A light pet toy, 390 g, drives its mechanism from two wheels, so their grip on laminate and tile decides whether it works. Design the tread that goes round each wheel's ABS drum.

The drum is 42 mm across at the inboard edge and narrows outward at 1° a side. It stands 0.2 mm out of the tread's inboard face. Six half-round ribs along it stand 0.6 mm out and stop about 2 mm short of the outboard face. The axle is 24 mm above the floor. The floor window round the wheel is 31 mm wide, and the wheel needs about 1 mm free on each side.

Each wheel may be pressed down with up to 250 N, and the two together drive up to 31 N·mm. Expect saliva, dust and wet wiping. Quantity: 60,000 a year.

Grip calls for a soft material, and a soft ring that is only stretched on could creep round the drum. The tread is therefore TPE moulded straight over the finished hub. A grade made for ABS bonds to it and flows round the six ribs, which key it against turning.

It is 48 mm across to match the axle height, and 29 mm wide, which leaves 1 mm on each side in the window. The wall is about 3 mm thick. The tread is nearly cylindrical: a crown of 0.25 mm on the radius lets the mould part in the middle, and still lays much of the width on the floor. The shoulders are rounded to 1 mm.

CAD program (FreeCAD, mm):

```python
"""Tyre."""

import math

import FreeCAD as App
import Part
from FreeCAD import Vector

DRAFT = 1
WHEEL_D = 48
TYRE_W = 29
TYRE_T = 3
CROWN, SHOULDER_R = 0.25, 1
RIM_OUT = 0.2
WEB_T = 2
SPOKES = 6
KEY_D = 2


def drafted_pin(r, height, base):
    """A round pin that narrows upwards by the draft."""
    return Part.makeCone(r, r - height * math.tan(math.radians(DRAFT)), height, base)


def wheel_drum():
    """The outside of a wheel hub, filled: a drum with half-round keys that the tyre is moulded round."""
    drum_r = WHEEL_D / 2 - TYRE_T
    drum = drafted_pin(drum_r, TYRE_W + RIM_OUT, Vector(0, 0, -RIM_OUT))
    # Start on the -x side, so that each key's seam lies inside the drum
    key = drafted_pin(KEY_D / 2, TYRE_W - WEB_T, Vector(-(drum_r - 0.4), 0, -RIM_OUT))
    keys = [
        key.rotated(Vector(0, 0, 0), Vector(0, 0, 1), (180 + 360 * i) / SPOKES)
        for i in range(SPOKES)
    ]
    return drum.multiFuse(keys).removeSplitter()


def tread(d, width):
    """A crowned drum with rounded shoulders, about z and centred."""
    # The crown's arc, and the shoulder's arc tangent to it and to the side
    crown_r = ((width / 2) ** 2 + CROWN**2) / (2 * CROWN)
    crown_x = d / 2 - crown_r
    z = width / 2 - SHOULDER_R
    angle = math.asin(z / (crown_r - SHOULDER_R))
    x = crown_x + (crown_r - SHOULDER_R) * math.cos(angle)
    middle = (angle + math.pi / 2) / 2

    def shoulder(side):
        """The shoulder's points from the crown to the side: 1 for the top, -1 for the bottom."""
        return [
            Vector(x + SHOULDER_R * math.cos(a), 0, side * (z + SHOULDER_R * math.sin(a)))
            for a in (angle, middle)
        ] + [Vector(x, 0, side * width / 2)]

    top, bottom = shoulder(1), shoulder(-1)
    top_axis, bottom_axis = Vector(0, 0, width / 2), Vector(0, 0, -width / 2)
    section = Part.Wire([
        Part.Arc(bottom[0], Vector(d / 2, 0, 0), top[0]).toShape(),
        Part.Arc(*top).toShape(),
        Part.LineSegment(top[2], top_axis).toShape(),
        Part.LineSegment(top_axis, bottom_axis).toShape(),
        Part.LineSegment(bottom_axis, bottom[2]).toShape(),
        Part.Arc(*reversed(bottom)).toShape(),
    ])
    return Part.Face(section).revolve(Vector(0, 0, 0), Vector(0, 0, 1), 360)


tyre = tread(WHEEL_D, TYRE_W).translated(Vector(0, 0, TYRE_W / 2))
tyre = tyre.cut(wheel_drum())

result = tyre
Part.show(result)
```
